We need a strap that goes under a pair of screw heads on the outside of a cargo drone's side beam. The beam is a flat aluminium bar on edge, 66 mm high, pierced by windows. The strap lies on the upright posts between them, which offer at least 6 mm of metal on each side of the screws. Datum is the beam's mid-height on the screws' line: two M5 button-head screws (head 9.5 mm) pass at 24 mm above and below it. Decks close the beam's top and bottom edges, 33 mm from the datum, and overhang its face by 3.2 mm; the strap should stay under that overhang. At half of the places the screws hold a cross member, and the strap spreads their force; at the others it backs up the post alone. It sees rain, dust and vibration. Quantity: 1,600 a year.

This is a flat piece with two holes, needed in quantity, so it is laser-cut from sheet and tumbled to take off the burr. It is 6061-T6, anodised: the same metal as the beam, so the wet joint between them does not corrode as a couple.

The width is 12 mm. That covers the 9.5 mm heads, leaves 3.25 mm of metal beside each 5.5 mm hole, and keeps to the 6 mm of post on each side of the screws. The length is 65 mm, which gives 0.5 mm of room at each deck. At 1.9 mm thick it lies inside the 3.2 mm overhang. The corners are rounded to 1.5 mm. The strap is symmetrical, so it cannot be fitted the wrong way round.

CAD program (CadQuery, mm):

```python
"""Beam rib."""

import cadquery as cq

SIDES = (1, -1)
CLEAR = {3: 3.4, 4: 4.5, 5: 5.5, 6: 6.6, 8: 9}
GAP = 66
RIB_W = 12
RIB_T = 1.9
CROSS_SCREW_Z = 24

result = (
    cq.Workplane("XY")
    .box(RIB_W, GAP - 1, RIB_T, centered=(True, True, False))
    .edges("|Z")
    .fillet(1.5)
    .faces(">Z")
    .workplane(origin=(0, 0, RIB_T))
    .pushPoints([(0, s * CROSS_SCREW_Z) for s in SIDES])
    .hole(CLEAR[5])
)
```
